Two folding blades of a spraying drone's propeller turn on this part, which bolts to the motor's top face around an 18 mm pilot with M4 threads at 11 mm each way from the shaft. Each blade is 9.8 mm thick with a 1 mm washer on each side and a root that reaches 17 mm from its pivot, and it turns on a shoulder screw, 8 mm by 20 with an M6 end, for which the motor has a clearance hole 36 mm from the shaft; a 4 mm plate closes the stack from above and holds the screw's other end. At full speed each blade pulls outward with 4.3 kN, the pair lifts 363 N, and the blades must stay put when folded for the road; 400 a year.

The blade's pull decides the shape. If only the thread held the screw, it would bend, so its 8 mm shoulder sits 4 mm deep in this hub and again in the plate above. Each seat takes half: 2,150 / (8 x 4) = 67 MPa, which 6061 carries easily.

Both screws must enter two parts at once. The seats are therefore bored H7 in one set-up, each within a position zone of 0.02 mm.

The hub is a 13 mm thick slot shape, 36 mm wide. A boss between the blades is 12 mm high, which leaves 0.2 mm over blade and washers, so the plate clamps on the boss and never on the blades. The boss's faces are 17 mm from the pivots and stop the square blade roots when they are folded side by side.

A groove 1.4 mm deep round each pivot takes a 14 x 2 mm O-ring. It lifts the lower washer and gives the friction that holds a folded blade.

The model, in FreeCAD:

```python
"""Propeller hub. The lower clamp. Its boss stops the blades side by side, and an O-ring under each blade's washer gives the friction."""

import FreeCAD as App
import Part
from FreeCAD import Vector

CAP_PILOT = 18
HUB_T = 13
HUB_W = 36
BOSS_H = 12
BLADE_BOLT = 36
HUB_SCREW = 11
SHOULDER_D, SHOULDER_SEAT = 8, 4  # the blade bolt's shoulder fits in hub and plate, and carries the blade's pull in double shear
BLADE_ROOT = 17
FRICTION_GROOVE = (13.8, 22.2, 1.4)  # inside, outside and depth, for an O-ring 14 x 2 under each blade
CLEAR = {3: 3.4, 4: 4.5, 5: 5.5, 6: 6.6}
UP, DOWN = Vector(0, 0, 1), Vector(0, 0, -1)


def slab(size, z0, z1):
    """A box of this length and width, centred on the z axis."""
    return Part.makeBox(size[0], size[1], z1 - z0, Vector(-size[0] / 2, -size[1] / 2, z0))


def post(at, way, d, length):
    return Part.makeCylinder(d / 2, length, Vector(*at), way)


def four(x, y):
    return [(i * x, j * y) for i in (1, -1) for j in (1, -1)]


r = HUB_W / 2
outline = Part.Wire([
    Part.LineSegment(Vector(r, -BLADE_BOLT, 0), Vector(r, BLADE_BOLT, 0)).toShape(),
    Part.Arc(Vector(r, BLADE_BOLT, 0), Vector(0, BLADE_BOLT + r, 0), Vector(-r, BLADE_BOLT, 0)).toShape(),
    Part.LineSegment(Vector(-r, BLADE_BOLT, 0), Vector(-r, -BLADE_BOLT, 0)).toShape(),
    Part.Arc(Vector(-r, -BLADE_BOLT, 0), Vector(0, -BLADE_BOLT - r, 0), Vector(r, -BLADE_BOLT, 0)).toShape(),
])
hub = Part.Face(outline).extrude(Vector(0, 0, HUB_T))
hub = hub.fuse(slab((HUB_W, 2 * (BLADE_BOLT - BLADE_ROOT)), HUB_T, HUB_T + BOSS_H)).removeSplitter()
hub = hub.cut(post((0, 0, 0), UP, CAP_PILOT, HUB_T + BOSS_H))
for x, y in four(HUB_SCREW, HUB_SCREW):
    hub = hub.cut(post((x, y, 0), UP, CLEAR[4], HUB_T + BOSS_H))
for s in (1, -1):
    hub = hub.cut(post((0, s * BLADE_BOLT, 0), UP, 6, HUB_T))
    hub = hub.cut(post((0, s * BLADE_BOLT, HUB_T), DOWN, SHOULDER_D, SHOULDER_SEAT))
    top = (0, s * BLADE_BOLT, HUB_T)
    groove = post(top, DOWN, FRICTION_GROOVE[1], FRICTION_GROOVE[2])
    groove = groove.cut(post(top, DOWN, FRICTION_GROOVE[0], FRICTION_GROOVE[2]))
    hub = hub.cut(groove)

result = hub.removeSplitter()
Part.show(result)
```
